Two energy chains feed the carriages of a gantry. Three trays, end to end, carry the chains' lower runs over 6,240 mm. One piece should serve all three places. Datum: the tray's middle; x along it, y away from the beam.

- Supports: flat bars at x = ±750, with M6 threads at y = -9 and +86.
- Chains: 80 mm wide, middles at y = -56 and +38. A 5 mm lead runs beyond the outer one.
- Chain ends, in the middle tray only: two M6 bolts 40 mm apart in y, at x = +520 in the inner lane and x = -510 in the outer.
- Lead clamp, in one end tray only: two M6 bolts 84 mm apart in y, centred on the outer lane at x = 1,025.
- Load: chains and leads, 6 kg/m.
- The beam's face is at y = -144.
- 180 a year.

One third of the run is 2,080 mm. I fold each piece from 2 mm S235 sheet into a channel 200 mm wide and 50 mm high. The walls keep the chains in their lanes: the inner chain has 2 mm beside it, and the outer has 20 mm, enough for the lead.

The walls also make the tray stiff. The channel has about 118,000 mm⁴. With its own 4.6 kg/m and the chains it carries about 104 N/m, and sags 0.3 mm between supports 1,500 mm apart.

All holes are 6.6 mm, for M6, and are laser cut before folding: four for the supports, four for the chains' ends and two for the clamp. Each tray gets the whole set, though the chains' holes and the clamp's are each used in one place only. A few spare holes cost less than three drawings and three stocks. Both edges fold the same way, with a 2 mm inside radius.

The model, in build123d:

```python
"""Tray."""

from build123d import *

NEAR_X, FAR_X = 700, -630
CARRIAGES = ((1, NEAR_X, 1), (2, FAR_X, -1))  # number, place, and the way along X that its outer side looks
TOW_X = 240
LINK = 65
CHAIN_END = 60
CHAIN_HOLES = 40
TRAVEL_LINKS, LANES = (22, 16), {1: 468, -1: 562}  # travel chains and their tray
TRAY_L, TRAY_W, TRAY_H, TRAY_T, TRAY_X, TRAY_Y = 2080, 200, 50, 2, 30, 524
TRAY_ARM_X = 750
TRAY_SCREW_Y = (515, 610)
CLAMP_X = TRAY_L / 2 - 15
CLAMP_PITCH = 84
CLEAR = {4: 4.5, 5: 5.5, 6: 6.6, 8: 9, 10: 11, 12: 13.5, 16: 17.5}
Y = Vector(0, 1, 0)
Z = Vector(0, 0, 1)


def level(z):
    return Plane.XY.offset(z)


def slab(xs, ys, zs, mode=Mode.ADD):
    with Locations((min(xs), min(ys), min(zs))):
        Box(abs(xs[1] - xs[0]), abs(ys[1] - ys[0]), abs(zs[1] - zs[0]), align=Align.MIN, mode=mode)


def centred(size):
    return -size / 2, size / 2


def rod(d, z0, z1, spots=((0, 0),), plane=Plane.XY, mode=Mode.ADD):
    with Locations(*(plane.location * Pos(x, y, min(z0, z1)) for x, y in spots)):
        Cylinder(d / 2, abs(z1 - z0), align=(Align.CENTER, Align.CENTER, Align.MIN), mode=mode)


def holes(plane, spots, d, depth):
    rod(d, -depth, 0, spots, plane, Mode.SUBTRACT)


def flange(normal, reach, width, height, thickness, radius):
    """Folds up one edge of a sheet that lies on z = 0; reach is to the flange's outside."""
    with BuildSketch(Plane(Z.cross(normal) * width / 2, normal, normal.cross(Z))) as section:
        with Locations((reach - radius - thickness, radius + thickness)):
            Circle(radius + thickness)
            Circle(radius, mode=Mode.SUBTRACT)
            Rectangle(radius + thickness, radius + thickness, align=(Align.MIN, Align.MAX), mode=Mode.INTERSECT)
        with Locations((reach, radius + thickness)):
            Rectangle(thickness, height - radius - thickness, align=(Align.MAX, Align.MIN))
    extrude(section.sketch, width, dir=normal.cross(Z))


def chain_anchor(x, hand):
    """Where the first pivot of a carriage's travel chain lies in the tray."""
    return x + hand * (TOW_X + CHAIN_END / 2 - (TRAVEL_LINKS[0] - TRAVEL_LINKS[1]) * LINK)


TRAY_SCREWS = [(x, y - TRAY_Y) for x in (-TRAY_ARM_X, TRAY_ARM_X) for y in TRAY_SCREW_Y]
TRAY_CHAIN_HOLES = [(chain_anchor(x, hand) - hand * CHAIN_END / 2 - TRAY_X, LANES[hand] - TRAY_Y + v)
                    for _, x, hand in CARRIAGES for v in centred(CHAIN_HOLES)]
TRAY_HOLES = TRAY_SCREWS + TRAY_CHAIN_HOLES + [(CLAMP_X, LANES[-1] - TRAY_Y + v) for v in centred(CLAMP_PITCH)]

with BuildPart() as p:
    slab(centred(TRAY_L), centred(TRAY_W - 4 * TRAY_T), (0, TRAY_T))
    for way in (-1, 1):
        flange(Y * way, TRAY_W / 2, TRAY_L, TRAY_H, TRAY_T, TRAY_T)
    holes(level(TRAY_T), TRAY_HOLES, CLEAR[6], TRAY_T)

result = p.part
```
